Each drive wheel of a robotic mower needs a smooth outer cover that keeps clippings out of the hub and can be replaced if scratched in transit. Depths count inward from the wheel's outer face. The rim offers a round recess 130 mm across with a flat web at 13 mm, 3 mm thick and pierced by three 3.2 mm holes on a 96 mm circle that a screwdriver reaches from behind. A centre cap with a 62 mm head sits at 3 mm depth and snaps behind the edge of a 54 mm hole whose wall is 2.2 mm thick. With the cap off, the wheel's screw and its 18 mm washer must be free. The wheel stands in sun and rain. Yearly need: 30,000.

The face is seen and lies in the sun, so I mould it in ASA, which holds its colour without paint.

It is a shallow dome with a wall of about 2.2 mm, 128 mm across. It rises from 8.4 mm depth at its edge to 0.6 mm at the cap. All of it stays behind the wheel's outer face.

A rim round the edge and three posts stand on the web. Screws enter the posts from behind, so no head shows and the dome has no holes to collect dirt. The posts are blind and bored 7.4 mm deep for 2.9 x 9.5 mm screws, which reach 6.5 mm into them through the web. A 13 mm screw would break through the face.

The centre steps down to a lip 2.2 mm thick with the 54 mm hole. This seats the cap's edge nearly flush and leaves the wheel's screw in reach without taking the disc off. The gate is on the hidden rim.

The part in CadQuery (millimetres):

```python
"""Wheel disc."""

import math
import cadquery as cq

DISC_R, CAP_R, DISC_PCD, WEB_Z = 64, 31, 96, -13

profile = (
    cq.Sketch()
    .polygon([
        (DISC_R - 2.2, WEB_Z), (DISC_R + 0.1, WEB_Z), (DISC_R, -8.4), (48, -2.9),
        (CAP_R + 0.6, -0.6), (CAP_R + 0.4, -3), (27, -3), (27, -5.2),
        (CAP_R + 2.4, -5.2), (CAP_R + 2.6, -3.1), (47.5, -5.1), (DISC_R - 2.3, -10),
        (DISC_R - 2.2, WEB_Z),
    ])
    .vertices(cq.selectors.NearestToPointSelector((48, -2.9, 0)))
    .fillet(90)
    .reset()
    .vertices(cq.selectors.NearestToPointSelector((47.5, -5.1, 0)))
    .fillet(80)
    .reset()
)
disc = cq.Workplane("XZ").placeSketch(profile).revolve(360, (0, 0, 0), (0, 1, 0))

# round posts that narrow toward WEB_Z by 1 degree
post_h = -4.6 - WEB_Z
post = cq.Solid.makeCone(
    6.4 / 2, 6.4 / 2 - post_h * math.tan(math.radians(1)), post_h,
    cq.Vector(0, 0, -4.6), cq.Vector(0, 0, -1),
)
posts = cq.Workplane("XY").polarArray(DISC_PCD / 2, 0, 360, 3).eachpoint(lambda loc: post.moved(loc))
holes = (
    cq.Workplane("XY", origin=(0, 0, WEB_Z))
    .polarArray(DISC_PCD / 2, 0, 360, 3)
    .circle(2.3 / 2)
    .extrude(-5.6 - WEB_Z)
)

result = disc.union(posts).cut(holes)
```
